- Sits at each side of a lampshade and makes the tilt pivot turn with the shade. Both sides use the same part: 60,000 a year.
- Datum: the outer face of a bracket leg inside the shade; distances run outward along the tilt axis.
- The leg is 8.6 mm wide and 2.28 mm thick.
- The shade's wall lies between 1.0 and 1.8 mm out, with a 12.4 mm hole.
- The yoke's inner face is 6.3 mm out, and is clamped against this part with about 300 N, while this part turns against it with the shade.
- A pivot bush enters from outside by 4 mm. It has a 6 mm shank and one lug, of radius 4.6 and 50 degrees wide, which points the same way on both sides of the lamp, square to the leg's length.
- An M3 screw runs through the middle.
- Up to 0.7 N m passes from leg to bush at the end of the tilt.
- Partly visible, bright metal.

The torque must go from a flat leg into a lugged bush over a very short length, so both ends need a keyed form. Zinc die casting makes these in a two-part die without machining, and takes chrome plating.

The inner end is a fork, 1.8 mm deep, that straddles the leg with 0.2 mm of play. The outer end has a socket for the bush, 4.5 mm deep, so the bush does not bottom and the clamping stays on the yoke. The socket has two lug pockets, opposite each other, which lets the part go onto the leg either way round, on either side of the lamp.

The body is 12 mm across, to pass through the shade's hole, and 6.3 mm long from leg to yoke. Its outer face is one of the friction surfaces for the tilt. A 3.4 mm hole clears the screw, and 2 degrees of draft on the body, fork and socket let the casting leave the die.

The model, in CadQuery:

```python
"""Spacer. Its fork lies over the bracket's leg, and its socket keys the stop bush, either way round."""

import math
import cadquery as cq

DRAFT = 2
END_ROOM = 0.5
BRACKET_W = 8.6
SPACER_D, SPACER_L = 12, 6.3
FORK_L = 1.8
FORK_PLAY = 0.2
AXLE_D = 6
AXLE_IN = 4
AXLE_BORE = 3.4
AXLE_PLAY = 0.05
LUG_R = 4.6
LUG_HALF = 25
SLOPE = math.tan(math.radians(DRAFT))


def sector(radius, half, play=0):
    """A pie slice about +x, with play on all its sides and its outer corners rounded."""
    r = radius + play
    angle = math.radians(half)
    tip = (-play / math.sin(angle), 0)
    corner = angle + math.asin(play / r)
    x, y = r * math.cos(corner), r * math.sin(corner)
    return (
        cq.Sketch()
        .segment(tip, (x, -y))
        .arc((x, -y), (r, 0), (x, y))
        .segment((x, y), tip)
        .assemble()
        .vertices(">X")
        .fillet(0.4 + play)
        .reset()
    )


def axle(length, lugs, play=0):
    """The stop bush's shank, with a lug at each of these angles."""
    shank = cq.Workplane("XY").circle(AXLE_D / 2 + play).extrude(length, taper=DRAFT)
    lug = cq.Workplane("XY").placeSketch(sector(LUG_R, LUG_HALF, play)).extrude(length, taper=DRAFT)
    for angle in lugs:
        shank = shank.union(lug.rotate((0, 0, 0), (0, 0, 1), angle))
    return shank


spacer = (
    cq.Workplane("XZ")
    .polyline([
        (0, -FORK_L),
        (SPACER_D / 2 - FORK_L * SLOPE, -FORK_L),
        (SPACER_D / 2, 0),
        (SPACER_D / 2 - SPACER_L * SLOPE, SPACER_L),
        (0, SPACER_L),
    ])
    .close()
    .revolve(360, (0, 0), (0, 1))
)

fork_half = (BRACKET_W + FORK_PLAY) / 2
fork = (
    cq.Workplane("XZ")
    .polyline([
        (-fork_half - FORK_L * SLOPE, -FORK_L),
        (fork_half + FORK_L * SLOPE, -FORK_L),
        (fork_half, 0),
        (-fork_half, 0),
    ])
    .close()
    .extrude(SPACER_D, both=True)
)

socket = (
    axle(AXLE_IN + END_ROOM, (0, 180), AXLE_PLAY)
    .rotate((0, 0, 0), (1, 0, 0), 180)
    .translate((0, 0, SPACER_L))
)

bore = cq.Workplane(obj=cq.Solid.makeCone(AXLE_BORE / 2, AXLE_BORE / 2 + SPACER_L * SLOPE, SPACER_L))

result = spacer.cut(fork).cut(socket).cut(bore)
```
